The dirt bin of a robot vacuum lifts out by a handle on its cover. The owner opens the cover over a dustbin, with one hand on each end.

Datum: middle of the bin's rim; z up.
- Rim 127.7 x 65.7 mm outside, corners 6.9, wall 2. Foam on it is squeezed to 2 mm.
- Each end wall has a ledge, 14 wide, reaching x ±65.3, underside at z −14. Below it is a finger scoop, 17 wide and 5 deep.
- Filter along the inner rear wall: 106 wide, 15 deep, top at z −1.4.
- Handle: 112 across its eyes, 4.4 thick, on two knurled steel pins, 2 mm thick and 8 long, over the rim's middle line; folds flat both ways.
- The bin's shaft is x ±68.9 and y ±34.4 at the rim, narrowing 2° downward. The lid is at z 9.5; two ribs under it, at x ±30 and 10 to 18 mm behind the middle, reach down to z 4.3 and keep the bin down.
- Pull on the handle: 10 N, all passing through this part.
- The owner should see the dirt.
- 100,000 a year.

Seeing the dirt calls for a clear plastic, and catches that open daily need one that flexes. Clear ABS does both, injection moulded.

The plate is 2 mm thick and overlaps the rim by 0.8 mm. Two lengthwise ribs, 8 mm deep, keep it flat on the foam. A 4.5 mm collar inside the rim centres it, and is cut away where the filter stands.

A catch hangs at each end, 13 mm wide and 1.8 thick, and hooks under the ledge. Snapping on bends it 0.85 mm over 16 mm: strain 1.5 × 1.8 × 0.85 / 16² = 0.9% in the catch itself, which ABS takes repeatedly. Each catch runs on 7 mm below its barb as a tab over the scoop, so a fingertip can pull it outward.

Windows above the barbs let the mould's steel reach down and form them without slides. They lie outside the rim, so the seal stays whole. But a barb as wide as its catch would need a window that weakens the root too far: the catch would hang on two bridges beside it, 2.2 mm wide and 2 thick, with a section modulus of 2.9 mm³ against the catch's 7.0. These might strain up to 0.9 × 7.0 / 2.9 = 2.2%, about where ABS yields and too much for daily opening. So the barb is 7 mm wide and its window 7.8, in the middle of the 13 mm catch, whose inner face beside the barb is drafted for the core below. That leaves 10.4 mm of root, 6.9 mm³, and about 0.9%.

Two lugs outside the handle's eyes hold the pins in 1.98 mm press holes, made by side cores.

The model, in CadQuery:

```python
"""Bin cover, drawn in its place in the robot: the middle of the bin's rim lies at (0, 26, 66); z is up, +y rear, +x left."""

import math
import cadquery as cq

SIDES = (1, -1)  # left, right
WALL, THIN, RIB = 2.5, 2.0, 1.5  # shells, inner housings, ribs
DRAFT, RIB_DRAFT = 1.0, 0.6
PIN_PRESS_D = 1.98
UNDER = 10.0  # floor clearance
FLOOR = UNDER + WALL
WELL_Y, LEAN = 26.0, 2.0  # at the floor
BIN, BIN_TOP, COVER_Z = (124.0, 62.0), 66.0, 68.0
CATCH_W, CATCH_Z, CATCH_OUT, CATCH_T, CATCH_TAB = 13.0, 52.0, 1.4, 1.8, 7.0
BARB_W = 7.0  # narrower than the catch, so that the window above it spares the catch's root
BAIL_W = 112.0
BAIL_R = 2.2
BAIL_Z = COVER_Z + THIN + BAIL_R
FILTER = (106.0, 50.0, 12.0)


def slope(degrees):
    return math.tan(math.radians(degrees))


def level(z, x=0.0, y=WELL_Y):
    """A horizontal workplane, by default on the well's middle."""
    return cq.Workplane("XY", origin=(x, y, z))


def bin_outline(z, more=0.0):
    grown = 2 * ((z - FLOOR) * slope(LEAN) + more)
    return cq.Sketch().rect(BIN[0] + grown, BIN[1] + grown).vertices().fillet(5 + grown / 2)


def catch_x():
    return BIN[0] / 2 + (BIN_TOP - FLOOR) * slope(LEAN) + CATCH_OUT


top, x = COVER_Z + THIN, catch_x()
out, end = x + 0.25 + CATCH_T, CATCH_Z - CATCH_TAB
tip = COVER_Z - 8

# The plate, with a pad over each catch
cover = level(COVER_Z).placeSketch(bin_outline(BIN_TOP, 0.8)).extrude(THIN)
pads = level(COVER_Z).rect(2 * out, CATCH_W + 5.2).extrude(THIN).edges("|Z").fillet(0.5)
windows = (
    level(top)
    .pushPoints([(s * (x - 0.375), 0) for s in SIDES])
    .rect(1.25, BARB_W + 0.8)
    .extrude(-THIN)
)
cover = cover.union(pads).cut(windows)

# The rim inside the bin, open at the rear for the filter
rim_h = 4.5
rim = level(COVER_Z).placeSketch(bin_outline(BIN_TOP, -THIN - 0.15)).extrude(-rim_h, taper=LEAN)
core = (
    level(COVER_Z - rim_h)
    .placeSketch(bin_outline(BIN_TOP, -THIN - 1.75 + rim_h * slope(LEAN)))
    .extrude(rim_h, taper=LEAN)
)
y = WELL_Y + BIN[1] / 2 + (tip - FLOOR) * slope(LEAN) - THIN
grown = 2 * (COVER_Z - tip) * slope(DRAFT)
gap = (
    level(tip, y=y - 1)
    .rect(FILTER[0] + 1 + grown, 4 + grown)
    .extrude(COVER_Z - tip, taper=DRAFT)
)
cover = cover.union(rim.cut(core).cut(gap))

for y in (WELL_Y - 18, WELL_Y + 10):  # two ribs keep it flat on its gasket
    cover = cover.union(
        level(COVER_Z, y=y).rect(BIN[0] - 2.6, RIB + 0.3).extrude(tip - COVER_Z, taper=DRAFT)
    )

# Each catch runs on past its barb as a tab, over the bin's finger scoop
arm = [(x + 0.25, COVER_Z), (out, COVER_Z), (out - 0.22, end), (x + 0.7, end)]  # its inner face is drafted for the core below
barb = [
    (x + 0.25, COVER_Z),
    (x + 1, COVER_Z),
    (x + 1, end),
    (x + 0.7, end),
    (x + 0.3, CATCH_Z - 3),
    (x - 0.85, CATCH_Z - 0.6),
    (x - 0.85, CATCH_Z - 0.05),
    (x + 0.13, CATCH_Z - 0.05),
]
# The barb's strip narrows from the window's width to its own, as the steel in the window does
for wide, lean, profile in ((CATCH_W, RIB_DRAFT, arm), (BARB_W + 0.8, 1.4, barb)):
    catch = (
        cq.Workplane("XZ", origin=(0, WELL_Y, 0))
        .polyline(profile)
        .close()
        .extrude(CATCH_W, both=True)
        .intersect(level(COVER_Z, x=x).rect(6, wide).extrude(end - COVER_Z, taper=lean))
    )
    cover = cover.union(catch).union(catch.mirror("YZ"))

# The bail's lugs
lug = (
    cq.Workplane("YZ", origin=(BAIL_W / 2 - 1, 0, 0))
    .polyline([
        (WELL_Y - 3.4, top),
        (WELL_Y + 3.4, top),
        (WELL_Y + 2.3, BAIL_Z + 2.4),
        (WELL_Y - 2.3, BAIL_Z + 2.4),
    ])
    .close()
    .extrude(6)
    .edges("|X and >Z")
    .fillet(2)
    .intersect(level(top, x=BAIL_W / 2 + 1.8).rect(3.2, 10).extrude(BAIL_Z + 3 - top, taper=DRAFT))
)
r, lead = PIN_PRESS_D / 2, 0.3
x0, x1 = BAIL_W / 2 + 3.4, BAIL_W / 2
bore = (  # its pin is pressed flush
    level(BAIL_Z)
    .polyline([(x1, 0), (x0, 0), (x0, r + lead), (x0 - lead, r), (x1, r)])
    .close()
    .revolve(360, (0, 0, 0), (1, 0, 0))
)
lug = lug.cut(bore)
cover = cover.union(lug).union(lug.mirror("YZ"))

result = cover
```
